Profile rails need a straight seat, and a welded robot column doesn't offer one. This bed carries the rail that sets the carriage's line. Heights are from the foot plate, sideways sizes from the column's middle plane.

- Room: 62 to 152 mm sideways, from a trough's inner face to the side wall; 2,598.5 mm high between foot and top plates, both welded on before finishing.
- Rail: 28 mm wide, 2,360 long, centred at 118 mm, with M8 screws every 80 mm from 149 to 2,469. It must be held to a line on its outer side.
- Lower cross block: M8 screws at 76 mm sideways, heights 306 and 326. Its underside is at 296, and it pushes down with about 3 kN when the carriage overruns.
- Upper cross bar: one M8 screw at 90 mm, height 2,468.
- Guide block load: up to 7 kN off or onto the rail in work.
- 120 a year.

The bed is 90 x 16 mm flat bar in S235, sawn to 2,598.5 mm and welded in. The seat is ground once the column has been welded and straightened, since heat would undo earlier grinding. That takes it to 15.5 mm. The last 80 mm at each end stay unground, where the wheel would run into the foot or top plate.

All 33 M8 holes are tapped right through, and the rail screws reach 11 mm into them. A block that stands right over a rail screw puts nearly all of its 7 kN pull on that one, since the next are 80 mm away. An M8 of class 8.8 is tightened to about 16 kN, so the rail stays clamped.

Eight Ø8 dowels, 320 mm apart at 136 mm sideways, stand against the rail's outer flank. The fitter presses the rail to them and tightens it, so the line comes from the drilling jig.

A ninth dowel stands under the lower cross block. The 3 kN overrun load goes into it at 3,000 / 50 = 60 N/mm² in shear, and the block can still be shifted sideways on it.

The model, in CadQuery:

```python
"""Near rail bed.

y runs up from the foot plate. x = 0 is the bed's middle, 107 mm from the column's middle plane, and +x points toward that plane. z = 0 is the bed's back.
"""

import cadquery as cq

SEAT_STOCK = 0.5  # ground off a plate to make a flat seat


def both(half, middle=0):
    return middle - half, middle + half


def row_of(pitch, count, middle=0):
    return [middle + pitch * (k - (count - 1) / 2) for k in range(count)]


LIFT_STROKE = 1800
LIFT_MIDDLE = 10
LIFT_RANGE = both(LIFT_STROKE / 2, LIFT_MIDDLE)
BASE_T = 20
DRUM_H = 252
DECK_Z, DECK_T = BASE_T + DRUM_H, 20 - SEAT_STOCK
RING_Z = DECK_Z + DECK_T
RING_H = 56
DOWEL_D = 8
DOWEL_TIGHT = 7.98
FOOT_Z, FOOT_T = RING_Z + RING_H, 20 - SEAT_STOCK
COLUMN_Z, TOP_Z, TOP_T = FOOT_Z + FOOT_T, 2985, 20 - SEAT_STOCK
COLUMN_H = TOP_Z - TOP_T - COLUMN_Z
COLUMN_W = 320
WALL_T = 8
INSIDE_Y = COLUMN_W / 2 - WALL_T
RAIL_Y = 118
RAIL_L = 2360
RAIL_W = 28
RAIL_PITCH = 80
RAIL_SPOTS = row_of(RAIL_PITCH, RAIL_L // RAIL_PITCH + 1)
BED_W, BED_T, BED_RUN_OUT = 90, 16 - SEAT_STOCK, 80  # the seat ends where the grinding wheel is still clear of foot and top plate
DATUM_Y, DATUM_SPOTS = RAIL_Y + RAIL_W / 2 + DOWEL_D / 2, row_of(4 * RAIL_PITCH, 8)  # the rail is pressed against a row of dowels
SLOT_Y = INSIDE_Y - BED_W
BED_Y = SLOT_Y + BED_W / 2
CARRIAGE_Z = 1676
NUT_Z = 1788
HOUSING_H = 70
OVERRUN = 20
HOUSING_LOWEST, HOUSING_HIGHEST = NUT_Z - HOUSING_H + LIFT_RANGE[0], NUT_Z + LIFT_RANGE[1]
ABSORBER_L = 140
ABSORBER_SUNK = 35
ABSORBER_TIP = ABSORBER_L - ABSORBER_SUNK
TAIL_BLOCK_H = 40
TAIL_SCREW_Y = 76
TAIL_BLOCK_Z = HOUSING_LOWEST - OVERRUN - ABSORBER_TIP - TAIL_BLOCK_H
TAIL_SCREW_ZS, LEDGE_Z = both(10, TAIL_BLOCK_H / 2), TAIL_BLOCK_Z - DOWEL_D / 2
BUFFER_SCREW_Y = 90
BUFFER_SCREW_Z = 12
BUFFER_BAR_Z = HOUSING_HIGHEST + OVERRUN + ABSORBER_TIP


def spots(y, *zs):
    """Places on the bed, from the column's y and z."""
    return [(BED_Y - y, z - COLUMN_Z) for z in zs]


screws = (
    spots(RAIL_Y, *(CARRIAGE_Z + s for s in RAIL_SPOTS))
    + spots(TAIL_SCREW_Y, *(TAIL_BLOCK_Z + z for z in TAIL_SCREW_ZS))
    + spots(BUFFER_SCREW_Y, BUFFER_BAR_Z + BUFFER_SCREW_Z)
)
pins = spots(TAIL_SCREW_Y, LEDGE_Z) + spots(DATUM_Y, *(CARRIAGE_Z + s for s in DATUM_SPOTS))

seat = cq.Workplane("XY", origin=(0, COLUMN_H / 2, BED_T))
ground = seat.box(BED_W, COLUMN_H - 2 * BED_RUN_OUT, SEAT_STOCK, centered=(True, True, False))

# threads are plain, at the major diameter
result = (
    cq.Workplane("XY")
    .box(BED_W, COLUMN_H, BED_T + SEAT_STOCK, centered=(True, False, False))
    .cut(ground)
    .copyWorkplane(cq.Workplane("XY", origin=(0, 0, BED_T)))
    .pushPoints(screws)
    .hole(8)
    .copyWorkplane(cq.Workplane("XY", origin=(0, 0, BED_T)))
    .pushPoints(pins)
    .hole(DOWEL_TIGHT)
)
```
